This plate ends a steel column and carries a guide unit below it. Datum: column axis and the plate's lower face; angles from x.

Above, a 101.6 x 4 mm steel tube stands on it. Below, the guide's flange, 176 mm across, has four 9 mm holes for M8 x 40 screws on a 152 mm circle from 45°, and is 28 mm thick. Two 6 mm pins stand 8 mm out of it on the same circle at 20° and 160°.

A 58 mm rubber ring must pass through the middle, and a 13 mm sensor upward at x = 0, y = 66. Six M6 screws with 10 mm heads, at the tube's far end on a 132 mm circle from 0°, are put in from below. Peak loads are 690 N m of tilt, in any direction, and 240 N m of torque. Splashes. Two a year.

It is welded to the tube, so it is S235, laser-cut from 15 mm plate, faced underneath to 12 mm after welding because heat pulls it out of flat, drilled for the pins and threads in the same setting, and painted.

The outline is 176 mm round like the guide's flange, with two flats 148 mm apart. Four M8 threads take the guide's screws, which reach 40 - 28 = 12 mm into it, the full thickness. The worst tilt runs across two opposite screws, 76 mm from the axis, and loads one with 690 / (2 x 0.076) = 4.5 kN, well within an M8 screw. Two 6.2 mm holes fit over the pins.

The middle hole is 64 mm, 3 mm clear of the ring all round. Six 14 mm holes let the M6 heads and their driver through. A 16 mm notch, open at one flat, clears the sensor.

CAD program (CadQuery, mm):

```python
"""Column sole."""

import math
import cadquery as cq

DOWEL = 6
FLANGE_PCD = 132
SOLE_D, SOLE_FLATS, SOLE_T, SOLE_HOLE, KEY_HOLE = 176, 148, 12, 64, 14
GUIDE_PCD = 152
POT_D = 13
POT_AT = (0, 66)


def polar(radius, degrees):
    return radius * math.cos(math.radians(degrees)), radius * math.sin(math.radians(degrees))


def bolt_circle(pcd, count, start=0):
    return [polar(pcd / 2, start + 360 * i / count) for i in range(count)]


FLANGE_SCREWS = bolt_circle(FLANGE_PCD, 6)
GUIDE_SCREWS = bolt_circle(GUIDE_PCD, 4, 45)
GUIDE_DOWELS = [polar(GUIDE_PCD / 2, a) for a in (20, 160)]

pot_slot = (
    cq.Workplane("XY")
    .center(0, SOLE_FLATS / 2)
    .slot2D(2 * (SOLE_FLATS / 2 - POT_AT[1]) + POT_D + 3, POT_D + 3, 90)
    .extrude(SOLE_T)
)

sole = (
    cq.Workplane("XY")
    .circle(SOLE_D / 2)
    .extrude(SOLE_T)
    .intersect(cq.Workplane("XY").rect(SOLE_D + 2, SOLE_FLATS).extrude(SOLE_T))
    .cut(pot_slot)
    .faces(">Z")
    .workplane(origin=(0, 0, 0))
    .hole(SOLE_HOLE)
    .pushPoints(FLANGE_SCREWS)
    .hole(KEY_HOLE)  # for the column's screws with their driver
    .pushPoints(GUIDE_SCREWS)
    .hole(8)
    .pushPoints(GUIDE_DOWELS)
    .hole(DOWEL + 0.2)
)

result = sole
```
